We need 600 a year of the piece that holds the elbow motor on a robot's outer arm and centres it on the reducer.

Take the reducer's mounting face as z = 0, with the motor on the minus side. The arm's floor lies between z = 0 and z = −12 and has an 84 mm bore. The reducer is screwed straight to this floor and must bear on it alone. Its pilot, 67 mm across, reaches 3 mm into the bore. Its wave generator bears on the motor shaft's end at z = +10, and has a 26 mm hub down to z = −4.

On the motor's side the floor has eight M4 threads on a 102 mm circle, starting at 22.5°, between side walls 110.6 mm apart, which a half circle joins behind the motor. The motor is 60 mm square, with a 14 x 30 mm shaft, a 50 x 2.5 mm pilot and four 5.5 mm holes on 70 mm at 45°.

It carries 1.35 kg of motor and 1.5 N m. Grease must not pass to the motor.

The reducer's load goes straight into the arm's floor, so this part only has to hold a light motor and keep three bores in line. Turned 6061-T6 does that.

The shaft's length puts the motor's face at z = −20. That leaves 8 mm above the floor for a flange of 109.5 mm, which clears the walls by 0.55 mm. Its eight screw holes lie at 51 mm radius, outside the motor's corners at 42 mm, so the screws go in with the motor fitted.

An 83.92 mm spigot fits the floor's bore. It ends 0.1 mm short of the datum, so that the reducer never rests on it. A step round the 67 mm pilot bore takes a 1.5 mm O-ring, squeezed to 1.15 mm. Behind it are room for the hub, a seat for a 14 x 28 x 7 lip seal, and the motor's pilot. The motor's M5 threads are blind, which keeps the grease in.

CAD program (OpenSCAD, mm):

```openscad
// Elbow adapter.

$fn = 96;
eps = 0.01;

DRILL_POINT = 140;
SPIGOT_PLAY = 0.08;
LEAD_IN = 0.5;
GLAND_WIDTH = 2.2;
GLAND_DEPTH = 1.15;
JOINT_SERVO_PILOT = 50;
JOINT_SERVO_CIRCLE = 70;  // 60 mm servo flange
SERVO_PILOT = 2.5;
SIZE_25_PILOT = 67;
REDUCER_PILOT = 3;
ADAPTER_HEIGHT = 20;
ELBOW_ADAPTER_D = 109.5;
ELBOW_ADAPTER_FLANGE = 8;
ELBOW_ADAPTER_CIRCLE = 102;
ELBOW_ADAPTER_GAP = 0.1;  // the elbow's reducer bears on the chassis, and the adapter only centres it
SEAL_D = 28;
SEAL_WIDTH = 7;
SEAL_Z = -13;
ADAPTER_THROAT = 22;
HUB_ROOM = 40;
ELBOW_BORE = 84;

MOTOR_TAP_D = 5;
MOTOR_TAP_PITCH = 0.8;
MOTOR_TAP_DEPTH = 13;
MOTOR_TAP_THREAD = 10.5;
ELBOW_ADAPTER_HOLE_D = 4.5;

// Copies the children around a circle.
module circle_of(diameter, count, start = 0) {
    for (k = [0 : count - 1])
        rotate([0, 0, start + 360 * k / count])
            translate([diameter / 2, 0, 0])
                children();
}

// Blind tapped hole going up from z = 0: thread at its major diameter, then the drill's point.
module tap(d, pitch, depth, thread) {
    r = d / 2;
    core = r - pitch / 2;
    point = core * tan(90 - DRILL_POINT / 2);
    rotate_extrude()
        polygon([
            [0, -eps], [r, -eps], [r, thread], [core, thread],
            [core, depth], [0, depth + point]
        ]);
}

// The outside of the flange and spigot, with both ends chamfered.
flange_r = ELBOW_ADAPTER_D / 2;
spigot_r = (ELBOW_BORE - SPIGOT_PLAY) / 2;
flange_top = ELBOW_ADAPTER_FLANGE - ADAPTER_HEIGHT;

outside = [
    [flange_r - LEAD_IN, -ADAPTER_HEIGHT],
    [flange_r, LEAD_IN - ADAPTER_HEIGHT],
    [flange_r, flange_top],
    [spigot_r, flange_top],
    [spigot_r, -ELBOW_ADAPTER_GAP - LEAD_IN],
    [spigot_r - LEAD_IN, -ELBOW_ADAPTER_GAP]
];

// From the reducer's face to the motor's: O-ring seat, pilot, room for the hub, seal seat, motor pilot.
pilot = SIZE_25_PILOT / 2;
seal = SEAL_D / 2;
motor = JOINT_SERVO_PILOT / 2;
pilot_floor = -REDUCER_PILOT - 0.5;
seal_mouth = SEAL_Z + SEAL_WIDTH;
motor_floor = SERVO_PILOT + 0.5 - ADAPTER_HEIGHT;

front = [
    [pilot + GLAND_WIDTH, -ELBOW_ADAPTER_GAP],
    [pilot + GLAND_WIDTH, -GLAND_DEPTH],
    [pilot, -GLAND_DEPTH],
    [pilot, pilot_floor],
    [HUB_ROOM / 2, pilot_floor],
    [HUB_ROOM / 2, seal_mouth],
    [seal + LEAD_IN, seal_mouth],
    [seal, seal_mouth - 2 * LEAD_IN],
    [seal, SEAL_Z],
    [ADAPTER_THROAT / 2, SEAL_Z]
];
back = [
    [ADAPTER_THROAT / 2, motor_floor],
    [motor, motor_floor],
    [motor, LEAD_IN - ADAPTER_HEIGHT],
    [motor + LEAD_IN, -ADAPTER_HEIGHT]
];

difference() {
    rotate_extrude($fn = 192)
        polygon(concat(outside, front, back));

    translate([0, 0, -ADAPTER_HEIGHT]) {
        circle_of(JOINT_SERVO_CIRCLE, 4, 45)
            tap(MOTOR_TAP_D, MOTOR_TAP_PITCH, MOTOR_TAP_DEPTH, MOTOR_TAP_THREAD);

        circle_of(ELBOW_ADAPTER_CIRCLE, 8, 22.5)
            translate([0, 0, -eps])
                cylinder(d = ELBOW_ADAPTER_HOLE_D, h = ELBOW_ADAPTER_FLANGE + 2 * eps);
    }
}
```
